A transport robot's battery slides out sideways on a tray, and this part is the floor under it, joining two upright side plates and carrying the feet of both side panels; 50 are needed a year. With x across the robot and y along it from the part's centre, the 5 mm side plates have their inner faces at x ±204, each with a doorway 200 wide and an upstanding tab 40 wide at y 0; the tray is up to 189 wide, weighs 16 kg loaded and runs on two strips 20 wide at y ±62, held by M3 screws at x ±160. Two M6 screws at x −228, y ±62 lock the tray, two M5 screws at x −259, y ±30 catch it when drawn, and panel hooks 45 wide drop in at x ±271.4 to ±272.6, y ±49.

A long, lightly loaded floor with many holes suits 3 mm S235, laser-cut, folded into a shallow channel and welded to the plates.

- **Section:** 198 wide, so it enters the doorway with 1 mm a side. The 22 mm legs stiffen it and stand 1.5 mm clear of the tray on each side. Over the 408 mm span, 157 N gives 8 N m, about 10 MPa at the windows.
- **Length:** 562, which leaves 7 mm of metal outside the hook slots.
- **Slots:** the tab slots have 0.1 mm play all round and place the pan for welding. The hook slots are 3.2 wide, so a panel drops in easily.
- **Threads:** M3 and M5 are tapped in the sheet. The M6 screws are undone at every battery change, so their 8.75 holes take pressed-in nuts.
- **Windows:** two of 160 × 84 save weight and stay 10 mm clear of the strips.

The model, in build123d:

```python
"""Floor pan, drawn in the robot's place: the part's centre is at x 0, y 43, and its underside at z 55."""

from build123d import *

SKIN_T = 1.2
CLINCH_HOLE = {3: 4.2, 5: 6.4, 6: 8.75}
INNER, PLATE_T = 204, 5  # inner face and thickness of the side plates
OUTER = INNER + PLATE_T
BATTERY_Y = 43
PAN_W, PAN_L, PAN_Z, PAN_T, PAN_LEG = 198, 562, 55, 3, 22
TAB_PLAY = 0.1
PAN_TAB = 40
PAN_WINDOW = (92, 160, 84)
HOOK_Y = (BATTERY_Y - 49, BATTERY_Y + 49)
HOOK_W = 45
HOOK_X = 272.6
HOOK_SLOT = 3.2
STRIP_Y = (BATTERY_Y - 62, BATTERY_Y + 62)
STRIP_SCREWS_X = (-160, 160)
TRAY_LOCK_X = -228
CATCH_Y, CATCH_SCREW_X = (BATTERY_Y - 30, BATTERY_Y + 30), -259


def rounded(points, radii):
    """A polygon with rounded corners; one radius for all, or one for each."""
    radii = radii if isinstance(radii, (list, tuple)) else [radii] * len(points)
    face = Face(Wire.make_polygon(points))
    if face.normal_at().Z < 0:
        face = Face(Wire.make_polygon(points[::-1]))
    for point, radius in zip(points, radii):
        if radius:
            face = face.fillet_2d(radius, [face.vertices().sort_by_distance(point)[0]])
    return face


def span(u0, u1, v0, v1, radius=0):
    """A rectangle between two pairs of limits."""
    return rounded([(u0, v0), (u1, v0), (u1, v1), (u0, v1)], radius)


def bent(points, t, radii):
    """The section of a folded sheet that lies to the left of the points; radii are inside."""
    points = [Vector(p) for p in points]
    radii = radii if isinstance(radii, (list, tuple)) else [radii] * (len(points) - 2)
    ways = [(b - a).normalized() for a, b in zip(points, points[1:])]
    lefts = [Vector(-w.Y, w.X) for w in ways]
    other = [p + (a + b) * (t / (1 + a.dot(b))) for p, a, b in zip(points, [lefts[0], *lefts], [*lefts, lefts[-1]])]
    outer = [a.cross(b).Z > 0 for a, b in zip(ways, ways[1:])]
    near = [0, *(r + t * o for r, o in zip(radii, outer)), 0]
    far = [0, *(r + t * (not o) for r, o in zip(radii, outer)), 0]
    return rounded(points + other[::-1], near + far[::-1])


def at_x(x):
    """Sketch plane with y and z as its axes; it extrudes toward +x."""
    return Plane.YZ.offset(x)


def at_z(z):
    return Plane.XY.offset(z)


def tab_slot(u0, u1, v0, v1):
    return span(u0 - TAB_PLAY, u1 + TAB_PLAY, v0 - TAB_PLAY, v1 + TAB_PLAY)


y0, y1 = BATTERY_Y - PAN_W / 2, BATTERY_Y + PAN_W / 2
with BuildPart() as pan:
    with BuildSketch(at_x(0)):
        add(bent([(y0, PAN_Z + PAN_LEG), (y0, PAN_Z), (y1, PAN_Z), (y1, PAN_Z + PAN_LEG)], PAN_T, PAN_T))
    extrude(amount=PAN_L / 2, both=True)
    with BuildSketch(at_z(PAN_Z)):
        with Locations([(s * (HOOK_X + SKIN_T - HOOK_SLOT / 2), y) for s in (-1, 1) for y in HOOK_Y]):
            Rectangle(HOOK_SLOT, HOOK_W + 1)
        with Locations([(x, y) for x in STRIP_SCREWS_X for y in STRIP_Y]):
            Circle(3 / 2)
        with Locations([(TRAY_LOCK_X, y) for y in STRIP_Y]):
            Circle(CLINCH_HOLE[6] / 2)
        with Locations([(CATCH_SCREW_X, y) for y in CATCH_Y]):
            Circle(5 / 2)
        for x in (INNER, -OUTER):
            add(tab_slot(x, x + PLATE_T, BATTERY_Y - PAN_TAB / 2, BATTERY_Y + PAN_TAB / 2))
        with Locations([(s * PAN_WINDOW[0], BATTERY_Y) for s in (-1, 1)]):
            RectangleRounded(*PAN_WINDOW[1:], 20)
    extrude(amount=PAN_T, mode=Mode.SUBTRACT)

result = pan.part
```
